This is half of a sliding section in a telescopic crane boom; two alike make the tube. Heights count from its tail.

- It slides in a tube of 208 × 274 mm inside, and a tube of 152 × 218 mm outside slides in it. Pads need about 10 mm in both gaps.
- From tail plate to mouth it is 2,245 mm.
- Tail pads are held by Ø22 plugs, ±38 mm from the centre plane, 55 mm up.
- Mouth pads are held by M24 × 1.5 pins at ±26 mm, 35 and 75 mm below the mouth. The pins screw through this wall and a collar 10 mm thick, which is welded round the upper 100 mm and stays outside the outer tube.
- A grease gun must reach the pads below the mouth, and the inner tube's tail pads at full stroke, 1,817 mm up.
- The greatest bending is 73 kN m, 530 mm from the tail. Pads press into the corners with up to 120 kN.
- 120 a year.

Between the two neighbours lie 28 mm on each side. Two pad gaps of 10 mm leave 8 mm for the wall, so the finished tube is 188 × 254 mm outside.

That is enough: with its rounded corners the section modulus is about 458 cm³, and 73 kN m give 159 MPa in S355, which yields at 355.

The tube is split at mid-depth. Each half is then a plain U that is laser cut and folded twice, and the seams lie near the neutral axis, where bending stress is low. The corners have a 28 mm outside radius, so that pads can bear in them and load both walls edgewise.

The plug holes are reamed for a press fit. The pin holes are drawn at the thread's outside diameter, Ø24. They are cut smaller, and after the collar is welded on they are bored to 22.5 mm and tapped M24 × 1.5 through collar and wall together. Grease holes Ø9 sit at ±26 mm, at 1,817 mm and at 122 and 189 mm below the mouth. The upper two pairs open below the collar and the mouth pads, which are 110 mm long: they grease the inner tube, which carries the grease up to the pads as it slides out.

The model, in CadQuery:

```python
"""Second shell."""

import cadquery as cq

WALL = 8
STOUT = 10
STROKES = (1200, 1550, 1750)
TUBE_R = 28  # outside
TUBES = [(264, 330, WALL, 1070, 3010), (228, 294, STOUT, 1078, 3225), (188, 254, WALL, 1090, 3335), (152, 218, WALL, 1102, 3557)]
PAD_L = 110
PAD_PLUG = 22
PLUG_AT = 56
PAD_PIN_AT = 60
PAD_PIN_Z = (75, 35)
PAD_PIN_D = 24
OIL_HOLE_D, OIL_HOLE_DROP = 9, (122, 189)  # for a grease gun's nozzle: diameter, and how far below the mouth the upper two pairs lie

k = 2

w, d, t, z0, z1 = TUBES[k]
length = z1 - z0
pad_pin_x = w / 2 - t - PAD_PIN_AT

holes = [(w / 2 - PLUG_AT, z0 + PAD_L / 2, PAD_PLUG)]
holes += [(pad_pin_x, z1 - drop, PAD_PIN_D) for drop in PAD_PIN_Z]
heights = [TUBES[k + 1][3] + PAD_L / 2 + STROKES[k], *(z1 - drop for drop in OIL_HOLE_DROP)]  # where the inner tube's tail pads stand at full stroke, then below the mouth's collar
holes += [(pad_pin_x, z, OIL_HOLE_D) for z in heights]

inside = (
    cq.Workplane("XY", origin=(0, t - d / 2, 0))
    .box(w - 2 * t, d / 2 - t, length, centered=(True, False, False))
    .edges("|Z and <Y")
    .fillet(TUBE_R - t)
)
half_tube = (
    cq.Workplane("XY", origin=(0, -d / 2, 0))
    .box(w, d / 2, length, centered=(True, False, False))
    .edges("|Z and <Y")
    .fillet(TUBE_R)
    .cut(inside)
)

for x, z, size in holes:
    half_tube = half_tube.cut(
        cq.Workplane("XZ", origin=(0, t - d / 2, 0))
        .pushPoints([(-x, z - z0), (x, z - z0)])
        .circle(size / 2)
        .extrude(t)
    )

result = half_tube
```
